This plate is the floor of a 220 mm racing quadcopter, 500 a year, and ties together four arms that lie flat on it, three posts and a camera bracket. From the craft's centre, with the nose toward -y, M3 screws come up from below at (±15.25, ±15.25) and (±22.25, ±22.0) for the arms and at (±13.5, -51.5) and (0, 69.3) for the posts, and M2 screws at (±6, -32.5) for the bracket; the M3 heads are 5.7 mm across, and each outer arm bolt pulls with up to 91 N. The camera pivots at y = -35, 16 mm above the plate, and its 16.5 mm wide lens reaches 24.4 mm ahead of the pivot: the plate must guard it from below and ahead when level, and stop it from tilting much more than 20° down.

The plate joins everything, so it must be stiff, light and flat. I rout it from 3 mm carbon-epoxy sheet, which needs no tooling.

The outline follows the screws: a lobe at each outer arm bolt, a waist between the lobes and a pointed tail round the rear post. An M3 head bears on about 14 mm² outside the hole's lead-in, so 91 N presses with 6.4 MPa.

A level lens ends at y = -59.4. The chin runs on to -62.3, so a flat obstacle meets carbon first. Two windows lighten the chin but leave an 8 mm rib on the centreline, and the lens rim lands on that rib at 21° down. Four more windows lighten the tail.

The holes are 3.2 mm for M3 and 2.4 mm for M2. All screws enter from below, so the plate is machined underside up and each hole gets its 0.3 mm lead-in in the same setting.

The part in CadQuery (millimetres):

```python
"""Bottom plate. Underside up."""

import math
import cadquery as cq

M2_CLEAR = 2.4
M3_CLEAR = 3.2
LEAD_IN = 0.3
ARM_ANGLE = 44  # from the cross axis; each arm is centred on its stack bolt, so that one piece fits all four corners
ARM_WAYS = [-ARM_ANGLE, ARM_ANGLE, 180 - ARM_ANGLE, 180 + ARM_ANGLE]
BOLT_RADIUS = 31.3  # outer arm bolts, which carry the short standoffs
STACK = 30.5  # flight controller pattern, M3 on a 30.5 mm square; its bolts are the inner arm bolts
STACK_RADIUS = STACK / math.sqrt(2)
NOSE_X, NOSE_Y, TAIL_Y = 13.5, -51.5, 69.3
BOTTOM_T = 3
TAIL, REAR_LOBE, FRONT_LOBE = (0, 74.5, 4), (27.5, 23, 4), (27.5, -23, 4)
REAR_WINDOWS = [[(4, 61.5, 2), (12, 54.5, 3), (12, 45.5, 3), (4, 39, 2)],
                [(4, 32, 3), (12, 39, 2), (12, 27, 3), (4, 20.5, 2)]]
BOTTOM_WAIST = [(19, 29, 3), REAR_LOBE, (19.5, 0, 8), FRONT_LOBE]  # under the arms
BOTTOM_OUTLINE = [TAIL, (14.5, 59, 10), *BOTTOM_WAIST, (20.5, -28.5, 3), (16, -54.5, 4), (0, -63, 5)]
CHIN_WINDOW = [(4, -36.5, 2), (11.5, -39.5, 2.5), (11.5, -47.5, 3), (4, -54, 2)]
BRACKET_SCREW_X, BRACKET_SCREW_Y = 6, -32.5


def polar(radius, angle):
    return radius * math.cos(math.radians(angle)), radius * math.sin(math.radians(angle))


STACK_BOLTS = [tuple(math.copysign(STACK / 2, v) for v in polar(1, way)) for way in ARM_WAYS]
OUTER_BOLTS = [tuple(a + b for a, b in zip(bolt, polar(BOLT_RADIUS - STACK_RADIUS, way)))
               for bolt, way in zip(STACK_BOLTS, ARM_WAYS)]
END_POSTS = [(-NOSE_X, NOSE_Y), (NOSE_X, NOSE_Y), (0, TAIL_Y)]
BRACKET_SCREWS = [(side * BRACKET_SCREW_X, BRACKET_SCREW_Y) for side in (-1, 1)]


def rounded(corners):
    """A polygon whose corners (x, y, radius) are each rounded."""
    points = [(x, y) for x, y, _ in corners]
    sketch = cq.Sketch().polygon(points + points[:1])
    for x, y, radius in corners:
        sketch = sketch.reset().vertices(cq.selectors.NearestToPointSelector((x, y, 0))).fillet(radius)
    return sketch.reset()


def flip_x(corners):
    return [(-x, y, r) for x, y, r in reversed(corners)]


def both_halves(half):
    return half + flip_x(half[1:-1])


def cut_windows(body, windows, depth):
    for corners in windows:
        for side in (corners, flip_x(corners)):
            body = body.cut(cq.Workplane("XY").placeSketch(rounded(side)).extrude(depth))
    return body


def screw_holes(body, places, diameter, top):
    """Clearance holes with a lead-in on the face that the screws enter."""
    return (
        body.copyWorkplane(cq.Workplane("XY", origin=(0, 0, top)))
        .pushPoints(places)
        .cskHole(diameter, diameter + 2 * LEAD_IN, 90)
    )


plate = cq.Workplane("XY").placeSketch(rounded(both_halves(BOTTOM_OUTLINE))).extrude(BOTTOM_T)
plate = cut_windows(plate, [*REAR_WINDOWS, CHIN_WINDOW], BOTTOM_T)
plate = screw_holes(plate, OUTER_BOLTS + STACK_BOLTS + END_POSTS, M3_CLEAR, BOTTOM_T)
plate = screw_holes(plate, BRACKET_SCREWS, M2_CLEAR, BOTTOM_T)

result = plate
```
